This gear turns a robot's head. Datum: the head's axis, x forward, heights from the floor.

It is screwed up against the head's neck, which has 0.35 mm of radial play, at 183.5 mm: four holes for 2.9 mm screws on a 56.7 mm radius, at 45 degrees; the neck's foot has a radius of 60.3. The pinion has 26 teeth, module 1.5, at x = 94.5, from 177.5 to 183.5 high, and is only pushed onto its shaft from below. Torque at the head peaks at 0.12 N m.

The deck's underside is at 193. Two stops hang from it to 187, at radii of 68 to 75, with rear faces 85 degrees left and right of forward. The head must turn 90 degrees each way. A push can lift it with 12 N, which this piece must resist.

A Hall switch at 40 degrees left, radius 72.5, height 187.5, must sense the forward position. A 4 mm cable rises beside a fixed tube of 52.2 radius. 10,000 a year.

The centre distance fixes 100 teeth: 1.5 x (100 + 26) / 2 = 94.5 mm. The load is small, 0.12 N m / 75 mm = 1.6 N on the teeth, so moulded acetal serves, and the other jobs go into the same moulding.

The web is 2.5 mm thick with a 53.5 mm bore radius, 1.3 mm clear of the fixed tube. A low ring of 60.4 mm bore radius centres it on the neck's foot, with about 0.1 mm of play. It must be that close: the screws in their 3.4 mm holes stop the gear after 0.25 mm, so a ring 0.45 mm clear would never touch the neck. A taller ring at 66 mm ends 0.4 mm under the deck and keeps the head from lifting. A tab at the rear meets the stops after about 94 degrees.

A flange 1.8 mm thick under the teeth keeps the pinion on its shaft. A boss at 40 degrees holds a pressed-in 4 x 2 magnet, 1.5 mm under the switch. At the rear an eye, open to the bore, takes the cable from the side.

The roots are 1.5 modules deep, so the neck bears before the teeth bottom.

The model, in CadQuery:

```python
"""Ring gear."""

import math
import cadquery as cq

WALL = 3
THIN_WALL = 2.5
DRAFT, FINE_DRAFT = 1, 0.6  # the fine one on ribs, bores and deep cores
CLEAR_R = 1.7
NECK_Z = 201
NECK_TUBE = 60.5
BALL_D = 5
DECK_WELL_Z = NECK_Z - BALL_D
MODULE = 1.5
RING_TEETH = 100
GEAR_Z = 177.5
GEAR_W = 6
GEAR_BORE = 53.5
GEAR_SCREW_R = 56.7
KEEPER_R = 66
BACKLASH = 0.6
PAN_DEDENDUM = 1.5
HOME_ANGLE = 40
HOME_MAGNET_R = 69.8
HOME_MAGNET_TOP = 186
NECK_EYE_X = -55.8


def tan(degrees):
    return math.tan(math.radians(degrees))


def polar(r, degrees):
    return r * math.cos(math.radians(degrees)), r * math.sin(math.radians(degrees))


def level(z):
    """A workplane at the height z."""
    return cq.Workplane("XY", origin=(0, 0, z))


GEAR_TOP, FLANGE_Z, FLANGE_R = GEAR_Z + GEAR_W, GEAR_Z - 2.5, MODULE * (RING_TEETH / 2 + 2)
GEAR_SCREWS = [polar(GEAR_SCREW_R, 45 + 90 * k) for k in range(4)]


def gear_outline(plane, teeth, dedendum):
    """Involute teeth of 20 degrees; the first points along +x."""
    pitch = MODULE * teeth / 2
    base, root, tip = pitch * math.cos(math.radians(20)), pitch - dedendum * MODULE, pitch + MODULE

    def involute(r):
        a = math.acos(base / r)
        return math.degrees(math.tan(a) - a)

    def half(r):
        return 90 / teeth - math.degrees(BACKLASH / 4 / pitch) + involute(pitch) - involute(r)

    outline = plane.moveTo(*polar(root, -half(root)))
    for k in range(teeth):
        middle = k * 360 / teeth
        if k:
            outline = outline.lineTo(*polar(root, middle - half(root)))
        outline = (
            outline
            .threePointArc(polar(pitch, middle - half(pitch)), polar(tip, middle - half(tip)))
            .lineTo(*polar(tip, middle + half(tip)))
            .threePointArc(polar(pitch, middle + half(pitch)), polar(root, middle + half(root)))
        )
    return outline.close()


# Screwed under the neck
web, rim, keeper_top = GEAR_TOP - THIN_WALL, MODULE * (RING_TEETH / 2 - 3), DECK_WELL_Z - WALL - 0.4

gear = gear_outline(level(GEAR_Z - 1), RING_TEETH, PAN_DEDENDUM).extrude(GEAR_W + 1)
gear = gear.union(level(FLANGE_Z).circle(FLANGE_R).extrude(GEAR_Z - 0.7 - FLANGE_Z))  # keeps the pinion on its shaft

depth = web - FLANGE_Z
recess = cq.Solid.makeCone(rim, rim - depth * tan(3 * DRAFT), depth, cq.Vector(0, 0, FLANGE_Z), cq.Vector(0, 0, 1))
gear = gear.cut(cq.Workplane(obj=recess))

gear = gear.cut(level(web).circle(GEAR_BORE).extrude(THIN_WALL))
gear = gear.cut(level(web).pushPoints(GEAR_SCREWS).circle(CLEAR_R).extrude(THIN_WALL))
# the head's cable is pressed in from the side
gear = gear.cut(level(web).moveTo(NECK_EYE_X, 0).circle(2.2).extrude(THIN_WALL))
gear = gear.cut(level(web).moveTo(NECK_EYE_X + 4, 0).rect(8, 3.2).extrude(THIN_WALL))

# keeps the head from lifting
keeper = (
    cq.Workplane("XZ")
    .polyline([(KEEPER_R - 1, web + 1), (KEEPER_R + 1, web + 1), (KEEPER_R + 0.8, keeper_top), (KEEPER_R - 0.8, keeper_top)])
    .close()
    .revolve(360, (0, 0, 0), (0, 1, 0))
)
# pilot for the neck, whose foot is 0.2 smaller in radius than its tube
pilot = (
    cq.Workplane("XZ")
    .polyline([(NECK_TUBE - 0.15, web + 1), (NECK_TUBE + 1.45, web + 1), (NECK_TUBE + 1.35, GEAR_TOP + 2), (NECK_TUBE - 0.05, GEAR_TOP + 2)])
    .close()
    .revolve(360, (0, 0, 0), (0, 1, 0))
)
gear = gear.union(keeper).union(pilot)

# meets the deck's stops
stop = level(web + 1).moveTo(-KEEPER_R - 2.5, 0).rect(5, 3).extrude(keeper_top - web - 2, taper=FINE_DRAFT)
gear = gear.union(stop)

x, y = polar(HOME_MAGNET_R, HOME_ANGLE)
height = HOME_MAGNET_TOP - web - 1
boss = cq.Solid.makeCone(3.2 + height * tan(FINE_DRAFT), 3.2, height, cq.Vector(x, y, web + 1), cq.Vector(0, 0, 1))
gear = gear.union(cq.Workplane(obj=boss))
gear = gear.cut(level(HOME_MAGNET_TOP - 2).moveTo(x, y).circle(1.96).extrude(2))  # a 4 x 2 magnet is pressed in

result = gear
```
